Each of a robot's four fenders is a thin ABS shell on a flat 1.5 mm side panel, and no screw may show outside. Three small blocks inside each shell must give it something to be screwed to.

Datum: the screw's axis where it leaves the panel. A 4.2 x 13 tapping screw comes through from behind, square to the panel. Above this point the shell's inner face is 23.4 mm away. It slopes down at 34° toward the fender's outer rim, and is hollow with a radius of about 92 mm.

Allow 50 N of pull on one block, from a knock. The place is wet and dirty. We need 2,400 a year, all alike.

With an ABS shell, an ABS block bonds well and moves with it in heat. At 2,400 a year a plain shape from bar is enough: 12 mm along the slope by 20 mm across, one end sawn square and the other at 34°.

The square end sits on the panel. The sloped end meets the shell, and the block is 22.9 mm high on its axis, which leaves 0.5 mm for adhesive in the middle, where the hollow shell curves away from the flat cut. The corners about touch. The bonded face is 12 / cos 34° x 20, some 280 mm² without the hole, so 50 N gives less than 0.2 MPa.

A 3.4 mm pilot runs right through. The screw loses 1.5 mm in the panel and over 3 mm in its tapered point, and bites fully over about 8 mm. Round a 4.2 mm thread that is some 105 mm² of ABS, so 50 N shears it with about 0.5 MPa.

CAD program (FreeCAD, mm):

```python
"""Fender block. Bonded inside the fender, it takes a screw from behind the skirt"""

import math
import FreeCAD as App
import Part
from FreeCAD import Vector


def cos(degrees):
    return math.cos(math.radians(degrees))


def tan(degrees):
    return math.tan(math.radians(degrees))


fender_r = 265
fender_h = 42
fender_arc = 95
fender_wall = 2.8
block_screw_r, fender_block = fender_r - 27, (12, 20)
PILOT = 3.4

fender_flat = fender_r - math.sqrt(fender_arc ** 2 - (fender_arc - fender_h) ** 2)
block_slope = math.degrees(math.asin((block_screw_r - fender_flat) / (fender_arc - fender_wall)))
block_h = fender_h - fender_arc + (fender_arc - fender_wall) * cos(block_slope) - 0.35

u, v = fender_block[0] / 2, fender_block[1] / 2
corners = [(-u, 0), (u, 0), (u, block_h - u * tan(block_slope)), (-u, block_h + u * tan(block_slope))]
profile = Part.makePolygon([Vector(x, -v, z) for x, z in corners + corners[:1]])
part = Part.Face(profile).extrude(Vector(0, 2 * v, 0))
part = part.cut(Part.makeCylinder(PILOT / 2, fender_h))

result = part
Part.show(result)
```
